A robot's cast aluminium upper arm is screwed to the output of its shoulder gearbox. The screws must be tightened fully without crushing the casting.

- Twelve M10 × 40 screws of class 12.9 on a 120 mm circle, first one at 15°, 49 kN each; heads 16 mm across.
- The arm's hub is 18 mm thick, with 11 mm holes and a machined land 146 mm in diameter.
- The gearbox's threads are 20 mm deep; at least 15 mm must be used.
- A grease plug in the middle of the hub has to stay within reach of a key.
- The joint passes 1,700 N m at peak by friction.
- Allow 80 MPa on the casting.

Straight under an M10 head the casting would see 49,000 ÷ 106 mm² = 462 MPa. One steel ring under all twelve heads spreads this.

It measures 144 mm outside and 96 inside. Less its holes, that is 7,900 mm², and 12 × 49 kN would give 74 MPa if the load were even all round. It fits the 146 mm land, and the wide opening leaves the plug free.

A 5 mm ring would be too thin to even out the load. Spreading at 45°, each head would reach a circle of 16 + 2 × 5 = 26 mm; within the ring and less the hole that is 423 mm², and the casting would see 116 MPa, 36 too many. So the ring is 10 mm thick. Each head now reaches a circle of 36 mm; within the ring, less the hole and what the neighbouring heads take, that is 640 mm², and the casting sees 77 MPa.

Ten millimetres of thickness would leave only 40 − 18 − 10 = 12 mm of an M10 × 40 screw in the gearbox, 3 too few. The designer of the arm's joint is therefore asked for M10 × 45 screws of the same class: 45 − 18 − 10 = 17 mm, within the 20 mm of thread. C45 takes the pressure under the heads. The ring is flat with plain 11 mm holes, so it is laser cut and blackened, with no machining.

With full preload, friction holds 0.15 × 12 × 49 × 60 = 5,290 N m, three times the peak.

The model, in FreeCAD:

```python
"""J2 pressure ring."""

import math
import FreeCAD as App
import Part
from FreeCAD import Vector

CLEARANCE = {3: 3.4, 4: 4.5, 5: 5.5, 6: 6.6, 8: 9, 10: 11}  # ISO 273, medium


def polar(radius, turn):
    return radius * math.cos(math.radians(turn)), radius * math.sin(math.radians(turn))


def ring(d, count, start=0):
    return [polar(d / 2, start + 360 * k / count) for k in range(count)]


J2_REDUCER = {"out_circle": 120, "out_count": 12, "out_screw": 10}  # cycloidal, size 80E
PRESSURE_RING_THICK = 10  # spreads the load of each 16 mm head to a 36 mm circle; takes M10 x 45 screws
PRESSURE_RING_WIDTH = 24


def make_j2_pressure_ring():
    circle, count = J2_REDUCER["out_circle"], J2_REDUCER["out_count"]
    d = CLEARANCE[J2_REDUCER["out_screw"]]
    disc = Part.makeCylinder((circle + PRESSURE_RING_WIDTH) / 2, PRESSURE_RING_THICK)
    holes = [Part.makeCylinder((circle - PRESSURE_RING_WIDTH) / 2, PRESSURE_RING_THICK + 2, Vector(0, 0, -1))]
    for x, y in ring(circle, count, 180 / count):
        holes.append(Part.makeCylinder(d / 2, PRESSURE_RING_THICK + 2, Vector(x, y, -1)))
    return disc.cut(holes)


result = make_j2_pressure_ring()
Part.show(result)
```
